Spilled culture medium runs over the top of a shaker's housing, and this seal keeps it out of the service hatch.

- The hatch is a 220 x 246 mm opening with 6 mm corner radii in a flat plastic top.
- A steel cover, 252 x 278 mm and only 1 mm thick, lies centred over it. Its corners are cut off by 4 mm.
- Eight M3 screws hold the cover, at x = 0 and ±118 and y = 0 and ±131 from the hatch's middle. Their nuts have heads 8 mm across that stand 1 mm above the top, and the cover seats on these heads.
- The cover comes off for service, and the seal must stay in place on the housing.
- It meets water, detergent and 70% ethanol.
- Our shop can't cut soft strips narrower than 3 mm.
- Yearly need: 1,000.

The nut heads fix the gap at 1 mm, so the seal has to fill that gap without bowing a thin cover between its screws. Soft closed-cell foam comes near this: 1.5 mm thick, it is squeezed by a third at the screws, and its cells don't soak up the spill. The cover still bows a little. Soft grades push back with 10 to 30 kPa at that squeeze, which is 0.16 to 0.48 N per mm of a 16 mm strip, and this lifts 1 mm steel by about 0.2 to 0.4 mm midway between screws 118 to 131 mm apart. The foam follows the cover up and keeps 0.1 to 0.3 mm of squeeze there, enough for a spill that runs past without pressure. The softest grade keeps the most, so that is the one to order. A self-adhesive back keeps it on the housing when the cover is lifted.

A steel-rule die cuts it flat. The frame is 16 mm wide, from the hatch's edge to the cover's edge. The holes are 9 mm, which clears the 8 mm nut heads so that the cover still seats on metal. They sit mid-strip and leave 3.5 mm of foam on each side, above the shop's 3 mm. The outer corners have an 8 mm radius, centred on the corner screws, which keeps the same 3.5 mm there and stays under the cover's cut corners.

The model, in OpenSCAD:

```openscad
// Hatch gasket.

$fn = 96;

CUT_R = 6;
HATCH_W = 220;
HATCH_L = 246;
HATCH_LAP = 16;
ACCESS_W = HATCH_W + 2 * HATCH_LAP;
ACCESS_L = HATCH_L + 2 * HATCH_LAP;
ACCESS_CORNER = 4;
ACCESS_SCREWS = [
    for (i = [-1, 0, 1], j = [-1, 0, 1])
        if (i != 0 || j != 0)
            [i * (HATCH_W + HATCH_LAP) / 2, j * (HATCH_L + HATCH_LAP) / 2]
];
GASKET_T = 1.5;
GASKET_HOLE = 9;

module rounded_rectangle(w, l, r) {
    offset(r = r)
        square([w - 2 * r, l - 2 * r], center = true);
}

module gasket() {
    linear_extrude(height = GASKET_T)
        difference() {
            rounded_rectangle(ACCESS_W, ACCESS_L, 2 * ACCESS_CORNER);
            rounded_rectangle(HATCH_W, HATCH_L, CUT_R);
            for (p = ACCESS_SCREWS)
                translate(p)
                    circle(d = GASKET_HOLE);
        }
}

gasket();
```
